- Closes the antenna end of an earthed aluminium case, 82 wide and 28 high, with top corners of radius 2.5.
- Positions are from the centre of the case's bottom edge, seen from outside, x right and z up. A machine frame at z 0 must stay clear.
- Fixing points: M2.5 screws at x ±38, z 3.5 and 24.5. They earth this part through the case.
- Antenna socket on the circuit board, axis at x 0, z 14.8: plastic neck of 12.7 diameter with a flat 5.55 above the axis. The barrel beyond it is 11 over its lugs, and this part goes on over it.
- The board is fixed at the far end. Its near end may shift 0.3 lengthwise against the case, and no lengthwise force may reach the socket.
- Plugs are twisted on, so the socket needs support against turning.
- Two 3 mm lamps at x 14 and 22, z 14.05, tips 1.21 beyond the case's end.
- 2,000 a year; no press tool.

The socket must be free to slide but not to turn far. A round hole with a nut would clamp it, so the opening copies the neck, flat included, with 0.2 mm of play all round. The neck moves lengthwise, and the flat stops it at about 4° of twist. The lugs pass through easily.

With no press tool, the plate is laser-cut from 5052-H32 sheet. At 1.21 mm thick, its outer face is level with the lamp tips. The lamp holes are 3.5 mm, 0.25 mm clear all round.

Screw holes of 2.9 mm let the plate shift 0.2 mm. The lower edge is raised 0.4 mm, so even at its lowest it stays off the frame. The outside is brushed, and passivated rather than anodised so that the screw heads make electrical contact.

The part in build123d (millimetres):

```python
"""Rear plate, drawn flat from the brief's datum: x is right, y is the brief's z, and z points out of the case."""

from build123d import *

WIDTH = 82
HEIGHT = 28
CORNER_R = 2.5
SCREW_GRID = (76, 21)
PLATE_T, PLATE_HOLE, PLATE_FOOT_R = 1.21, 2.9, 0.5
PLATE_LIFT = 0.4  # more than the plate's play on its screws, so that it stays off the machine frame
BOARD_TOP = 7.8
AXIS_H = 6.25
AXIS_Z = BOARD_TOP + AXIS_H
BNC_AXIS = 7
NECK_D = 12.7
NECK_FLAT = 11.9
NECK_PLAY = 0.2
LAMP_X = (-14, -22)
LAMP_HOLE = 3.5


def row(count, pitch, middle=0):
    return [middle + (i - (count - 1) / 2) * pitch for i in range(count)]


SCREW_X, SCREW_Z = row(2, SCREW_GRID[0]), row(2, SCREW_GRID[1], HEIGHT / 2)
SCREWS = [(x, z) for z in SCREW_Z for x in SCREW_X]


def neck_outline(grow):
    """The antenna socket's neck, grown all round; its flat is up."""
    with BuildSketch() as outline:
        Circle(NECK_D / 2 + grow)
        with Locations((0, NECK_FLAT + grow)):
            Rectangle(NECK_D, NECK_D, mode=Mode.SUBTRACT)
    return outline.sketch


def plate_blank():
    with BuildSketch() as blank:
        with Locations((0, PLATE_LIFT)):
            Rectangle(WIDTH, HEIGHT - PLATE_LIFT, align=(Align.CENTER, Align.MIN))
        fillet(blank.vertices().group_by(Axis.Y)[-1], CORNER_R)
        fillet(blank.vertices().group_by(Axis.Y)[0], PLATE_FOOT_R)
        with Locations(SCREWS):
            Circle(PLATE_HOLE / 2, mode=Mode.SUBTRACT)
    return blank.sketch


with BuildPart() as plate:
    with BuildSketch():
        add(plate_blank())
        with Locations((0, BOARD_TOP + BNC_AXIS)):
            add(neck_outline(NECK_PLAY), mode=Mode.SUBTRACT)
        with Locations([(-x, AXIS_Z) for x in LAMP_X]):  # LAMP_X is as seen from the case's other end, so its sign changes
            Circle(LAMP_HOLE / 2, mode=Mode.SUBTRACT)
    extrude(amount=PLATE_T)

result = plate.part
```
